Chips must not fill the sensor slot that runs along each side of a machine axis's base, 534.5 mm long, so each slot gets a closing strip that a fitter can push in and pull out by hand. Measured inward from the side face, the slot is 7 mm wide to a depth of 1, narrows to 4.5 down to 2.3, then opens to 7.6 and ends at 5. The strip must not stand out from the side or slide along by itself; it carries no load, and 2,000 are needed a year.

No fasteners and a constant slot suggest a snap-in profile, extruded in soft PVC and sawn. The length is 534 mm, 0.5 mm short of the base, so a strip can be pushed in without standing out at the ends.

The face is 6.8 wide and 1 thick. It lies in the slot's mouth, flush with the side. Two legs about 1 mm thick reach in to 4.5 mm, half a millimetre short of the bottom. At the inner edge of the narrow part they are splayed to 4.8, against 4.5 in the slot; this 0.15 of squeeze on each leg keeps the strip from sliding. Barbs 0.4 high catch behind the lips. The legs taper toward their tips, to 4.1 across, so they find the slot and close as the strip is pushed in. The gap between them leaves them room to bend.

The model, in CadQuery:

```python
"""Slot strip."""

import cadquery as cq

LENGTH = 545
FLANGE_T = 10
BASE_L = LENGTH - FLANGE_T  # with the 0.5 gap between flange and base; the base itself is 534.5
SLOT_MOUTH = 7
SLOT_RECESS = 1
SLOT_THROAT = 4.5
SLOT_LIP = 2.3
STRIP_L = BASE_L - 1
STRIP_T, STRIP_PLAY, STRIP_GRIP, STRIP_BARB, STRIP_DEPTH = 1, 0.1, 0.15, 0.4, 4.5


def strip_section():
    """Its face is at x = 0; two splayed legs press on the slot's lips, and their barbs catch behind them."""
    face, throat = SLOT_MOUTH / 2 - STRIP_PLAY, SLOT_THROAT / 2
    grip, inside = throat + STRIP_GRIP, throat - STRIP_T
    upper = [(0, face), (-SLOT_RECESS, face), (-SLOT_RECESS, throat - STRIP_PLAY), (-SLOT_LIP, grip), (-SLOT_LIP, grip + STRIP_BARB),
             (-SLOT_LIP - 0.3, grip + STRIP_BARB), (-STRIP_DEPTH, throat - 2 * STRIP_PLAY), (-STRIP_DEPTH, inside), (-SLOT_RECESS, inside)]
    return cq.Workplane("XZ").polyline(upper + [(x, -z) for x, z in reversed(upper)]).close()


strip = strip_section().extrude(STRIP_L / 2, both=True)

result = strip
```
